- This ring is the male half of a bolted joint between hull sections. Twelve a year.
- Datum: the end face of the mating ring's 533 mm land. Angles run from starboard over the top.
- Ahead of the datum: a socket of 513 mm bore, 30 mm deep; eight M8 countersunk screws come in radially 15 mm ahead, at 22.5° and every 45°. A 6 mm index pin at radius 251, 90°, reaches to within 16 mm of the datum. A 6 mm vent runs radially through the socket's wall 15 mm ahead, at 85°. The socket's floor is a web of 448 mm bore.
- Behind it: four rail ends 25 mm back, each with an M12 thread at radius 236, at 18°, 162°, 228° and 312°; a cradle with M8 threads at the same radius, 255° and 285°.
- Fairings sit at radius 261.5. Their M6 screws lie 12 mm back, at 15°, 65°, 115°, 165° and opposite.
- Keep 440 mm open for cables.
- Loads: 2.5 kN m of bending in the crane, 3 kN of pull. Seawater; must drain and vent.

Bending puts 2,500 / (4 × 0.2565) = 2.4 kN on the worst radial screw. It threads into a spigot wall of 10.35 mm, so the bearing stress is 2,440 / (8 × 10.35) = 29 MPa, easy for 6061-T6. The spigot is 512.7 mm across, which leaves 0.3 mm in the socket, and 25 mm long, so it stops 5 mm short of the floor and the shoulder closes first.

Behind the shoulder a 20 mm web takes the rail and cradle screws, and its 448 mm bore stays open for cables. The ring is milled from 60 mm plate from both sides, to 50 mm, and anodised. Two extra 13 mm holes hold it down while it is machined. The index hole is 6.5 mm for a 6 mm pin, since the spigot does the centring. A 6 mm radial hole near the top meets the mating ring's vent and lets trapped air out.

With a hole at the top alone, the joint would not drain: at the keel the webs of the two rings would hold back a pool 246 - 224 = 22 mm deep in the spigot and 256.5 - 224 = 32.5 mm deep in the 5 mm gap ahead of it, about 0.1 l of seawater. So a second 6 mm radial hole lies at 270°, 15 mm ahead of the datum, slotted forward to the spigot's end so that the gap empties too. It needs a way out through the socket's wall: a plain 6 mm radial hole in line with it, at 270° and 15 mm ahead of the datum, is asked of the mating ring's designer. Without that hole the pool stays.

The part in CadQuery (millimetres):

```python
"""Spigot ring. z runs aft from the spigot's front end, so the brief's datum is at z = 25; x points to starboard and y up."""

from math import cos, radians, sin
import cadquery as cq

HULL_R = 533 / 2
WALL = 5
SEAT_R = HULL_R - WALL
BAND_AZ = [15, 65, 115, 165]
RING_VENT_AZ = 85
BAND_SCREW_AT = 12
PITCH = {3: 0.5, 4: 0.7, 5: 0.8, 6: 1, 8: 1.25, 10: 1.5, 12: 1.75, 16: 2}
CLEAR = {3: 3.4, 4: 4.5, 5: 5.5, 6: 6.6, 8: 9, 10: 11, 12: 13}
LAND = 30
WEB = 20
RING_L = 50
RING_BORE_R = 224
SPIGOT_R = 256.35
SPIGOT_BORE_R = 246
SPIGOT_L = 25
BOLT_R = 236
INDEX_R = 251
RAIL_BOLT = 12
JOINT_AZ = [22.5 + 45 * k for k in range(8)]
UPPER_AZ, LOWER_AZ, CRADLE_AZ = [18, 162], [228, 312], [255, 285]
RAIL_AZ = UPPER_AZ + LOWER_AZ
RING_HOLE_AZ = RAIL_AZ + [55, 125]  # two more holes hold the ring down while it is machined


def polar(r, azimuth):
    return r * cos(radians(azimuth)), r * sin(radians(azimuth))


def both_halves(azimuths):
    return [*azimuths, *(a + 180 for a in azimuths)]


def drill_radial(body, r, azimuths, z, profile):
    """Holes that go in towards the axis from radius r. profile: (depth, radius) points from the mouth to the tip."""
    bit = (
        cq.Workplane("XY", origin=(r, 0, z))
        .polyline([(0, 0), *((-depth, radius) for depth, radius in profile)])
        .close()
        .revolve(360, (0, 0), (1, 0))
    )
    for a in azimuths:
        body = body.cut(bit.rotate((0, 0, 0), (0, 0, 1), a))
    return body


def plain(d, depth):
    return [(0, d / 2), (depth, d / 2), (depth, 0)]


def tapped(d, depth):
    """A blind thread with its tap drill's run-out and point."""
    core = round(d - PITCH[d] + 0.01, 1)
    end = depth + 2.5 * PITCH[d]
    return [(0, d / 2), (depth, d / 2), (depth, core / 2), (end, core / 2), (end + 0.3 * core, 0)]


ring = (
    cq.Workplane("XZ")
    .polyline([
        (SPIGOT_BORE_R, 0),
        (SPIGOT_R - 1, 0),
        (SPIGOT_R, 1),
        (SPIGOT_R, SPIGOT_L),
        (SEAT_R, SPIGOT_L),
        (SEAT_R, RING_L - 1),
        (SEAT_R - 1, RING_L),
        (RING_BORE_R, RING_L),
        (RING_BORE_R, RING_L - WEB),
        (SPIGOT_BORE_R, RING_L - WEB),
    ])
    .close()
    .revolve(360, (0, 0), (0, 1))
)

ring = (
    ring.faces(">Z").workplane(origin=(0, 0, RING_L))
    .pushPoints([polar(BOLT_R, a) for a in RING_HOLE_AZ])
    .hole(CLEAR[RAIL_BOLT], WEB)
)
ring = (
    ring.faces(">Z").workplane(origin=(0, 0, RING_L))
    .pushPoints([polar(BOLT_R, a) for a in CRADLE_AZ])
    .hole(CLEAR[8], WEB)
)

index_hole = (
    cq.Workplane("XZ", origin=(0, INDEX_R, 0))
    .polyline([(0, 0), (6.5 / 2, 0), (6.5 / 2, 12), (0, 12 + 0.3 * 6.5)])
    .close()
    .revolve(360, (0, 0), (0, 1))
)
ring = ring.cut(index_hole)

ring = drill_radial(ring, SPIGOT_R, JOINT_AZ, SPIGOT_L - LAND / 2, plain(8, 13))
ring = drill_radial(ring, SEAT_R, both_halves(BAND_AZ), SPIGOT_L + BAND_SCREW_AT, tapped(6, 15))
ring = drill_radial(ring, SPIGOT_R, [RING_VENT_AZ], SPIGOT_L - LAND / 2, plain(6, SPIGOT_R - SPIGOT_BORE_R + 1))

# drain at the keel, open in front so that the gap ahead of the spigot empties too
drain = (
    cq.Workplane(cq.Plane(origin=(0, -SPIGOT_R - 1, 0), xDir=(0, 0, 1), normal=(0, 1, 0)))
    .slot2D(2 * (SPIGOT_L - LAND / 2) + 6, 6)
    .extrude(SPIGOT_R - SPIGOT_BORE_R + 2)
)

result = ring.cut(drain)
```
